A powered walking frame carries its electronics in a backpack between two uprights, and a battery on the outer side of each. This is the left one. Heights are from its lower end, depths from its front edge.

- Front and rear sheets lie 52.5 mm apart. M4 screws: front at 10, 148, 265, 390, 474, 491, 516; rear at 10, 148, 257, 390, 510.
- A cross beam enters from the front at heights 48 to 116, 28.2 deep, with a tab 12 deep up to 138. M5 screws at 53.5 and 131. It brings 87 N m fore and aft.
- Handle behind: M5 at 282 and 482.
- Battery outside: 10 mm pegs at 310 and 455, 18 mm socket at 422, depth 26.5.
- Snap-in bushings: 15.9 × 14.3 at height 190, depth 24.5, wall up to 3.2; 12 × 10.8 at 27, depth 32.5, wall up to 2.4.
- End caps 530 apart, M4 at depth 26.5.
- Width available: 15 mm.
- 80 a year.

Nearly every neighbour screws into an edge, so I want a solid bar rather than a folded channel. A 12 mm bar of 6061-T6 takes M4 and M5 threads in its edges and stays within the 15 mm.

It is milled from flat bar, and the edge holes are drilled and tapped in a jig. Between the screws, pockets from the inner side leave a 3 mm web with 4 mm rims front and rear. The web also suits the larger bushing. Round the lower bushing it is 2.2 mm, as that one grips no more than 2.4.

The beam's notch leaves 24.3 mm of depth. If all 87 N m crossed it, the plain section would see 87,000 / (12 × 24.3² / 6) = 74 MPa. At the 5 mm screw hole only 7 mm of width is left, which gives 126 MPa. The alloy yields near 275. Rounded corners in the notch spare it a sharp step.

The model, in CadQuery:

```python
"""Spine rail left. Its lower end is at z = 950, its front edge at y = 127.5 with y running to the rear, and its outer face at x = 100."""

import math
import cadquery as cq

PLAY = 0.1  # clearance under the cross beam, and before and behind the slide inside it
PITCH = {3: 0.5, 4: 0.7, 5: 0.8, 6: 1, 8: 1.25, 10: 1.5, 16: 2, 18: 1}  # M18 is fine; all machine screws go in with medium thread locker
DRILL_POINT = 140
BACK_Y, BACK_T = 125.5, 2
SPINE_FRONT, SPINE_REAR, SPINE_HALF, SPINE_Z = BACK_Y + BACK_T, 180, 100, (950, 1480)
RAIL_T, RAIL_WEB, HIP_EXIT_WEB = 12, 3, 2.2
RAIL_X, RAIL_Y = SPINE_HALF - RAIL_T / 2, 154
RAIL_POCKETS = ((1106, 1200), (1244, 1330), (1350, 1420))
RAIL_CHANNEL = (143, 161, 1180, 1461)  # joins the pockets, between the screws
BACK_SCREWS, YOKE_SCREWS = (960, 1098, 1215, 1340, 1424), (1441, 1466)
RAIL_FRONT_SCREWS = BACK_SCREWS + YOKE_SCREWS
LEG_EXIT, HIP_EXIT = (152, 1140), (160, 977)  # (y, z) where the harnesses leave a rail
PANEL_SCREWS = (960, 1098, 1207)
REAR_SCREWS = (1340, 1460)
GRAB_Z = (1232, 1432)
BEAM_Z = 1032
BEAM_BACK = 4
BEAM_LUG = 34
SLIDE_W = 24
BEAM_REAR = SPINE_FRONT + SLIDE_W + 2 * PLAY + BEAM_BACK
BEAM_SCREW_Z = 28.5
BEAM_EAR, EAR_SCREW_Z = (16, 12, 56), 49  # width, thickness and top of the ear that takes the upper screw into the rail, clear of its notch
NOTCH_R = 7
BATTERY_PEGS = (1260, 1405)
PEG_D = 10
SOCKET_Z_AT = 1372
SOCKET_D = 18
LEG_BUSHING, HIP_BUSHING = (15.9, 14.3), (12, 10.8)  # hole and width across its flats

inner, (low, top) = SPINE_HALF - RAIL_T, SPINE_Z


def pocket(y0, y1, z0, z1, web):
    """A round-cornered pocket from the inner face that leaves a web at the outer face."""
    return (
        cq.Workplane("XY", origin=(inner, y0, z0))
        .box(RAIL_T - web, y1 - y0, z1 - z0, centered=False)
        .edges("|X")
        .fillet(7)
    )


def tapped(body, points, out, m, depth):
    """Blind threads, drilled three pitches deeper."""
    core, floor = round(m - PITCH[m], 2) / 2, depth + 3 * PITCH[m]
    tip = floor + core / math.tan(math.radians(DRILL_POINT / 2))
    tool = (
        cq.Workplane("XZ")
        .polyline([(0, 0), (m / 2, 0), (m / 2, -depth), (core, -depth), (core, -floor), (0, -tip)])
        .close()
        .revolve(360, (0, 0, 0), (0, 1, 0))
        .val()
    )
    for point in points:
        place = cq.Plane(origin=point, normal=out).location
        body = body.cut(cq.Workplane(obj=tool.moved(place)))
    return body


piece = cq.Workplane("XY", origin=(inner, SPINE_FRONT, low)).box(
    RAIL_T, SPINE_REAR - SPINE_FRONT, top - low, centered=False
)
side = cq.Workplane("YZ", origin=(inner, 0, 0))

# notch for the cross beam, with a relief in its lower rear corner
under, over, (_, ear, tip) = BEAM_Z - BEAM_LUG - PLAY, BEAM_Z + BEAM_LUG + NOTCH_R, BEAM_EAR
ear_y, ear_top = SPINE_FRONT + ear, BEAM_Z + tip + 4
notch = (
    side.moveTo(0, under)
    .lineTo(BEAM_REAR - 7, under)
    .threePointArc((BEAM_REAR - 3.5, under - 3.5), (BEAM_REAR, under))
    .lineTo(BEAM_REAR, over - NOTCH_R)
    .tangentArcPoint((BEAM_REAR - NOTCH_R, over), relative=False)
    .lineTo(ear_y + 1, over)
    .tangentArcPoint((ear_y, over + 1), relative=False)
    .lineTo(ear_y, ear_top - 4)
    .tangentArcPoint((ear_y - 4, ear_top), relative=False)
    .lineTo(0, ear_top)
    .close()
    .extrude(RAIL_T)
)
piece = piece.cut(notch)

# pockets
for z0, z1 in RAIL_POCKETS:
    piece = piece.cut(pocket(SPINE_FRONT + 4, SPINE_REAR - 4, z0, z1, RAIL_WEB))
piece = piece.cut(pocket(*RAIL_CHANNEL, RAIL_WEB))
piece = piece.cut(pocket(SPINE_FRONT + 4, SPINE_REAR - 4, HIP_EXIT[1] - 11, HIP_EXIT[1] + 11, HIP_EXIT_WEB))

# harness exits
for spot, (hole, flats) in ((LEG_EXIT, LEG_BUSHING), (HIP_EXIT, HIP_BUSHING)):
    flat_sides = side.pushPoints([spot]).rect(2 * hole, flats).extrude(RAIL_T)
    piece = piece.cut(side.pushPoints([spot]).circle(hole / 2).extrude(RAIL_T).intersect(flat_sides))

# battery pegs and socket
piece = piece.cut(side.pushPoints([(RAIL_Y, z) for z in BATTERY_PEGS]).circle((PEG_D + 0.3) / 2).extrude(RAIL_T))
piece = piece.cut(side.pushPoints([(RAIL_Y, SOCKET_Z_AT)]).circle((SOCKET_D + 0.2) / 2).extrude(RAIL_T))

# screws
piece = tapped(piece, [(RAIL_X, SPINE_FRONT, z) for z in RAIL_FRONT_SCREWS], (0, -1, 0), 4, 9)
piece = tapped(piece, [(RAIL_X, SPINE_REAR, z) for z in PANEL_SCREWS + REAR_SCREWS], (0, 1, 0), 4, 9.5)
piece = tapped(piece, [(RAIL_X, SPINE_REAR, z) for z in GRAB_Z], (0, 1, 0), 5, 12)
piece = piece.cut(
    cq.Workplane("XZ", origin=(RAIL_X, SPINE_REAR, BEAM_Z - BEAM_SCREW_Z))
    .circle(5 / 2)
    .extrude(SPINE_REAR - BEAM_REAR)
)
piece = tapped(piece, [(RAIL_X, ear_y, BEAM_Z + EAR_SCREW_Z)], (0, -1, 0), 5, 11.5)
for z, out in ((low, (0, 0, -1)), (top, (0, 0, 1))):
    piece = tapped(piece, [(RAIL_X, RAIL_Y, z)], out, 4, 9)

result = piece
```
